- Job: screws into a steep-taper tool holder, so that a spindle's gripper can pull the holder in and coolant can pass through.
- Datum: the holder's end face, on which the part seats; plus is toward the gripper.
- Holder: M16 x 2 right-hand thread in a hole at least 32 mm deep, behind a 17 H7 counterbore, 7 mm deep, chamfered to 18 mm.
- Gripper: head 19 f7, ending at +26; neck 14 mm from +12 up; pulling face 15 degrees from square, rising outwards to the rim at +20; flange 23 mm.
- Carries an O-ring, 14 x 1.5 mm, squeezed 15 to 25% by the counterbore.
- Tightened to 50 N m with a 19 mm open spanner.
- Pull 15 kN, factor 2.5 against yield; gripped 100 times a day.
- Emulsion, 80 bar; at most 2 bar lost at 25 l/min.
- 20,000 a year.

The gripper needs a hard head, while the thread must stay tough. So the stud is turned from 16MnCr5, case-hardened with the thread protected, and ground on its working faces.

A 7 mm bore loses about 1 bar at 25 l/min. The weakest section is the undercut, 13 mm across: with coolant thrust, 16.5 kN / 94 mm² = 175 N/mm², a factor of 3.4 before preload, if the core yields at 600. It lies below the thread's root, so the threading tool runs out freely, and R1.2 blends ease its ends.

The ring's groove has a 14.6 mm root, which gives about 18% squeeze in the counterbore.

Two flats 18.9 mm apart fit the spanner and leave 97 mm² of seat; a hexagon would leave about 40. The relief beside the pilot stops at 18.5 mm diameter, so the seat stays a closed ring.

Both bore mouths are 60 degree seats, which hold the stud between centres for grinding.

The part in CadQuery (millimetres):

```python
"""Stud."""

import cadquery as cq
from math import radians, tan

LENGTH = 54
F7 = 0.03  # clearance of the f7 fits
EDGE_BREAK = 0.3
STOCK = 0.1  # a side, on the faces that are ground
HEAD_D = 19 - F7
HEAD_END = 26
LEAD_LENGTH, LEAD_ANGLE, LEAD_R = 2, 30, 2
PULL_Z, PULL_ANGLE = 20, 15  # pulling face, its height taken at the rim
NECK_D = 14
NECK_R = 1  # radius under the head
FLANGE_D, FLANGE_LENGTH = 23, 3.5
ACROSS_FLATS = 18.9  # with play in a 19 mm spanner
CONE_ANGLE, CONE_R = 45, 0.5
COLLAR_D, COLLAR_END = 14.3, 10.7
PILOT_D, PILOT_LENGTH = 17 - F7, 6
RELIEF_WIDTH, RELIEF_DEPTH, RELIEF_R = 0.9, 0.3, 0.4
SEAT_D = 18.5  # where it runs out, and the ground seat begins
RELIEF_ANGLE = 3  # of that run-out: the copy tool's lead, in place of the 8 degrees of DIN 509 F
RING_Z = -3
GROOVE_WIDTH = 2
GROOVE_D, GROOVE_R, GROOVE_BREAK = 14.6, 0.2, 0.1
THREAD_D = 16
THREAD_LENGTH = 14
THREAD_CHAMFER_ANGLE = 30
TIP_D = 12.6
UNDERCUT_D = 13
UNDERCUT_R = 1.2
BORE_D = 7  # straight through
MOUTH_D, CENTRE_ANGLE = 8.2, 60  # both mouths are seats for the grinder's centres, DIN 332


def run(big_d, small_d, angle):
    """The length of a cone between two diameters, whose side leans by angle from the axis."""
    return (big_d - small_d) / 2 / tan(radians(angle))


TIP_Z = HEAD_END - LENGTH
THREAD_START = TIP_Z + run(THREAD_D, TIP_D, THREAD_CHAMFER_ANGLE)
THREAD_END = TIP_Z + THREAD_LENGTH
UNDERCUT_START = THREAD_END + run(THREAD_D, UNDERCUT_D, THREAD_CHAMFER_ANGLE)
CONE_END = FLANGE_LENGTH + run(FLANGE_D, COLLAR_D, CONE_ANGLE)
NECK_END = PULL_Z - run(HEAD_D, NECK_D, 90 - PULL_ANGLE)
RIM_END = HEAD_END - LEAD_LENGTH
TURNED_END = HEAD_END + STOCK
END_D = HEAD_D - 2 * (TURNED_END - RIM_END) * tan(radians(LEAD_ANGLE))
RELIEF_D = PILOT_D - 2 * RELIEF_DEPTH
RELIEF_START = RELIEF_DEPTH - RELIEF_WIDTH
RELIEF_END = run(SEAT_D, RELIEF_D, 90 - RELIEF_ANGLE)
MOUTH_DEPTH = run(MOUTH_D, BORE_D, CENTRE_ANGLE / 2)


def turned(outline):
    """The solid of revolution through the given (diameter, z) points."""
    points = [(d / 2, z) for d, z in outline]
    return cq.Workplane("XZ").polyline(points).close().revolve(360, (0, 0, 0), (0, 1, 0))


def circles(part, *places):
    """The round edges at the given (diameter, z) places."""
    return part.edges("%CIRCLE").filter(
        lambda e: any(abs(2 * e.radius() - d) + abs(e.Center().z - z) < 0.001 for d, z in places)
    )


outline = [
    (0, TIP_Z), (TIP_D, TIP_Z), (THREAD_D, THREAD_START), (THREAD_D, THREAD_END),  # thread
    (UNDERCUT_D, UNDERCUT_START), (UNDERCUT_D, -PILOT_LENGTH),  # undercut
    (PILOT_D, -PILOT_LENGTH), (PILOT_D, -RELIEF_WIDTH),  # pilot
    (RELIEF_D, RELIEF_START), (RELIEF_D, RELIEF_END), (SEAT_D, 0),  # relief
    (FLANGE_D, 0), (FLANGE_D, FLANGE_LENGTH),  # flange
    (COLLAR_D, CONE_END), (COLLAR_D, COLLAR_END),  # cone and collar
    (NECK_D, COLLAR_END), (NECK_D, NECK_END),  # neck
    (HEAD_D, PULL_Z), (HEAD_D, RIM_END), (END_D, TURNED_END), (0, TURNED_END),  # head
]
groove_walls = (RING_Z - GROOVE_WIDTH / 2, RING_Z + GROOVE_WIDTH / 2)
stud = turned(outline)

# Ring groove
stud = stud.cut(
    cq.Workplane("XY", origin=(0, 0, RING_Z))
    .circle(FLANGE_D / 2)
    .circle(GROOVE_D / 2)
    .extrude(GROOVE_WIDTH / 2, both=True)
)
stud = circles(stud, *[(GROOVE_D, z) for z in groove_walls]).fillet(GROOVE_R)
stud = circles(stud, *[(PILOT_D, z) for z in groove_walls]).chamfer(GROOVE_BREAK)

# Blends and broken edges
stud = circles(stud, (UNDERCUT_D, UNDERCUT_START), (UNDERCUT_D, -PILOT_LENGTH)).fillet(UNDERCUT_R)
stud = circles(stud, (RELIEF_D, RELIEF_START), (RELIEF_D, RELIEF_END)).fillet(RELIEF_R)
stud = circles(stud, (COLLAR_D, CONE_END)).fillet(CONE_R)
stud = circles(stud, (NECK_D, NECK_END)).fillet(NECK_R)
stud = circles(stud, (END_D, TURNED_END)).fillet(LEAD_R)
stud = circles(stud, (HEAD_D, PULL_Z)).fillet(EDGE_BREAK)
stud = circles(stud, (PILOT_D, -PILOT_LENGTH), (FLANGE_D, 0)).chamfer(EDGE_BREAK)

# The ground end face cuts the lead-in's radius in a fine ring
stud = stud.cut(
    cq.Workplane("XY", origin=(0, 0, HEAD_END)).circle(HEAD_D / 2).extrude(2 * STOCK)
)

# Coolant bore with its centre seats
stud = stud.cut(turned([
    (0, TIP_Z), (MOUTH_D, TIP_Z), (BORE_D, TIP_Z + MOUTH_DEPTH),
    (BORE_D, HEAD_END - MOUTH_DEPTH), (MOUTH_D, HEAD_END), (0, HEAD_END),
]))

# Spanner flats
stud = stud.cut(
    cq.Workplane("XY")
    .rarray(ACROSS_FLATS + FLANGE_D, 1, 2, 1)
    .rect(FLANGE_D, FLANGE_D)
    .extrude(CONE_END)
)

result = stud
```
